- Carries a magnet ring at the rear end of a motor shaft, and clamps the brake hub in front of it. Stations run from the brake hub's rear face.
- Shaft: M36 × 1 thread, from 0.5 to 5. Tightening torque 20 N·m, about 3 kN.
- Brake hub: bore 37, core 47 across; blades reach out to 60 and should not be pressed.
- Magnet ring: 50 × 65 × 1.5, glued, its rear face at 9.0. A sensor chip stands 0.5 behind it.
- A second magnet ring and its hub, 45 across, turn independently inside, from station 6 rearward.
- Fixed parts outside: bore 63 from 0 to 4.5, then 71.
- 2,000 rpm; the tool comes from the rear.

One turned piece does both jobs, so the brake hub needs no separate nut. Thread and clamping face are cut in one chucking, to make the face press squarely, and the magnet's pilot in the second. 6061 is enough: 3 kN on the ring between 37.6 and 46 is 5.4 MPa. It is also non-magnetic, right beside the encoder's track.

The clamping face is only 46 across and 0.8 high, so the hub presses on the core and stands clear of the blades. Behind it the body is 58, which leaves 2.5 mm to the fixed bore, and then a 65 mm flange supports the whole magnet ring.

The ring centres on a 49.94 pilot that ends 0.2 mm below its face, so the magnet stands proud of it toward the chip. Inside, a 47 mm recess gives the second ring 1 mm a side. Two 2.5 mm holes in its floor take a pin spanner.

The model, in OpenSCAD:

```openscad
/*
Motor encoder hub.

Stations in this program are the brief's plus 120. The finished solid has z = 0 on the brake hub's rear face, and z runs rearward.
*/

$fn = 96;
eps = 0.01;

BREAK = 0.3;
BOND = 0.06;
SHAFT_REAR = 125;
END_THREAD = 36;
BRAKE_FACE = 114;
AIR_GAP = 0.2;
ARMATURE_T = 2.8;
LINING_T = 0.75;
FRICTION_T = 1.5;
ARMATURE_AT = BRAKE_FACE + AIR_GAP;
LINING_AT = ARMATURE_AT + ARMATURE_T;
FRICTION_AT = LINING_AT + LINING_T;
COUNTER_AT = FRICTION_AT + FRICTION_T + LINING_T;
COUNTER_BORE = 63;
BLADE_ROOT = 47;
MOTOR_RING = [50, 65];
OUTPUT_RING = [29, 45];
MAGNET_AT = 127.5;
MAGNET_T = 1.5;

MAGNET_PILOT_END = MAGNET_AT + MAGNET_T - 0.2;

SPANNER_CIRCLE = 40.5;
SPANNER_D = 2.5;

// Half section as [radius, station]
module half_section() {
    root_r = (BLADE_ROOT - 1) / 2;
    body_r = (COUNTER_BORE - 5) / 2;
    flange_r = MOTOR_RING[1] / 2;
    pilot_r = (MOTOR_RING[0] - BOND) / 2;
    thread_r = END_THREAD / 2;
    bore_r = (OUTPUT_RING[1] + 2) / 2;

    polygon([
        // outside, front to rear
        [root_r, COUNTER_AT],
        [root_r, COUNTER_AT + 0.8],
        [body_r - BREAK, COUNTER_AT + 0.8],
        [body_r, COUNTER_AT + 0.8 + BREAK],
        [body_r, MAGNET_AT - 2],
        [flange_r - BREAK, MAGNET_AT - 2],
        [flange_r, MAGNET_AT - 2 + BREAK],
        [flange_r, MAGNET_AT],
        [pilot_r, MAGNET_AT],
        [pilot_r, MAGNET_PILOT_END - BREAK],
        [pilot_r - BREAK, MAGNET_PILOT_END],
        // inside, rear to front
        [bore_r + BREAK, MAGNET_PILOT_END],
        [bore_r, MAGNET_PILOT_END - BREAK],
        [bore_r, SHAFT_REAR],
        [thread_r, SHAFT_REAR],
        [thread_r, COUNTER_AT]
    ]);
}

module spanner_holes() {
    for (angle = [90, 270])
        rotate([0, 0, angle])
            translate([SPANNER_CIRCLE / 2, 0, -eps])
                cylinder(d = SPANNER_D, h = SHAFT_REAR - COUNTER_AT + 2 * eps);
}

difference() {
    rotate_extrude()
        translate([0, -COUNTER_AT])
            half_section();
    spanner_holes();
}
```
